- Job: in a lifting cart, carry the base shaft of a hydraulic cylinder, just inboard of that cylinder, from the lift frame's steel pivot tube.
- Datum: the pivot tube's axis. The tube is 38 mm across and runs straight past.
- The shaft is 25 mm across, parallel to the tube and 60 mm from it. It is slid in at assembly.
- Load: 12.4 kN at the relief valve's pressure. It pushes the shaft towards the tube, up to 16° off the line between the two axes. The part must not turn on the tube.
- Room: the cylinder's bush flange begins 40.3 mm from the cart's middle plane, and the part stays inboard of it.
- 400 a year.

The load mostly squeezes the part between shaft and tube, so a flat plate is enough. I laser-cut it from 8 mm S355, which welds readily to the steel tube.

The outline is a slot shape 52 mm high, round about both axes. It leaves 13.5 mm of steel around the shaft and 6.8 mm around the tube. The tube's hole is 38.4 mm, so the plate slides along to its place before a weld around the tube stops it turning.

The shaft's hole is reamed to 25 mm, because a laser-cut edge is too rough a seat. There the pressure is 12,400 / (25 x 8) = 62 MPa. At the tube's edge, squeeze and the bending from the 16° add up to about 67 MPa, far below yield at 355.

The model, in build123d:

```python
"""Base lug."""

from collections import namedtuple
from build123d import *

ARM_HALF = 500
PIN_D = 25
BOSS_D = 38
WELD_GAP = 0.2
BASE_AT = -440
BASE_LUG_T = 8
BASE_LUG_R = 26
Drilled = namedtuple("Drilled", "at along d depth kind sink drilled", defaults=("plain", 0, 0))
PITCH, FINE_PITCH, REAM_STOCK = {3: 0.5, 4: 0.7, 5: 0.8, 6: 1, 8: 1.25, 10: 1.5, 12: 1.75}, 1, 0.3
DOWN = (0, 0, -1)
UP = (Align.CENTER, Align.CENTER, Align.MIN)
CUT = Mode.SUBTRACT


def bore(at, along, d, depth, point=False, mode=CUT):
    with Locations(Plane(at, z_dir=along)):
        Cylinder(d / 2, depth, align=UP, mode=mode)
        if point:
            with Locations((0, 0, depth)):
                Cone(d / 2, 0, 0.3 * d, align=UP, mode=mode)


def drill(holes):
    for h in holes:
        bore(h.at, h.along, h.d, h.depth)
        if h.drilled:
            bore(h.at, h.along, h.d - {"tap": PITCH.get(h.d), "fine": FINE_PITCH, "ream": REAM_STOCK}.get(h.kind, 0), h.drilled, point=True)
        if h.sink:
            with Locations(Plane(h.at, z_dir=h.along)):
                Cone(h.sink / 2, 0, h.sink / 2, align=UP, mode=CUT)


BASE_LUG_SPAN = BASE_AT + ARM_HALF
BASE_LUG_HOLES = [Drilled((BASE_LUG_SPAN, 0, BASE_LUG_T), DOWN, PIN_D, BASE_LUG_T, "ream")]

with BuildPart() as lug:
    with BuildSketch():
        with Locations((BASE_LUG_SPAN / 2, 0)):
            SlotCenterToCenter(BASE_LUG_SPAN, 2 * BASE_LUG_R)
        Circle((BOSS_D + 2 * WELD_GAP) / 2, mode=CUT)
    extrude(amount=BASE_LUG_T)
    drill(BASE_LUG_HOLES)

result = lug.part
```
